Four chain-driven ball screws lift a pallet. If a chain jumps, one screw falls out of step, and the controls must notice within 1.5 mm of lift. Design what an inductive switch reads on each screw.

The screw has a lead of 5 mm and turns at up to 190 rpm. Origin: the screw's axis, at the height of the switch.

- The switch is an M12 type with a range of 4 mm. It looks at the axis from the side, with its nose 34 mm away.
- Here the screw is a plain 25 mm, with a flat 11.5 mm from the axis.
- A bearing housing ends 11 mm below, and the ball track starts 9 mm above.
- The nut comes down to 16 mm above.

It carries no load beyond its own inertia. It must not slip on the shaft. Dry, some dust. We need 800 a year.

With a 5 mm lead, four pulses a turn give one for every 1.25 mm of lift, inside the 1.5 mm asked. So the target is a star with four lobes. An inductive switch has its full range only on steel, and S235 is enough.

The star is laser-cut from 10 mm plate, then reamed to 25 mm, tapped and zinc plated. At 10 mm thick it reaches 5 mm each way, clear of the housing and of the ball track.

The lobes end on a 64 mm circle, 2 mm from the switch, half its range. Between them the root is 40 mm across, so the gap grows to 14 mm and the switch surely lets go. Each lobe is 18 mm wide, half as wide again as the 12 mm nose.

An M5 set screw bears on the shaft's flat, so the star cannot creep round. It stands between two lobes, where the wall is only 7.5 mm and an 8 mm screw ends below the surface.

The part in CadQuery (millimetres):

```python
"""Jack target. About its middle plane; the set screw stands between two lobes."""

import cadquery as cq

SCREW_D = 25
TARGET_D = 64
TARGET_ROOT = 40
TARGET_LOBE = 18
TARGET_LOBES = 4
TARGET_T = 10
TARGET_SCREW = (5, 8)

profile = (
    cq.Sketch()
    .parray(TARGET_D / 4, 180 / TARGET_LOBES, 360, TARGET_LOBES)
    .rect(TARGET_D / 2, TARGET_LOBE)
    .reset()
    .circle(TARGET_D / 2, mode="i")
    .circle(TARGET_ROOT / 2)
    .circle(SCREW_D / 2, mode="s")
    .clean()
)

target = (
    cq.Workplane("XY")
    .workplane(offset=-TARGET_T / 2)
    .placeSketch(profile)
    .extrude(TARGET_T)
    .cut(cq.Workplane("YZ").circle(TARGET_SCREW[0] / 2).extrude(TARGET_D))
)

result = target
```
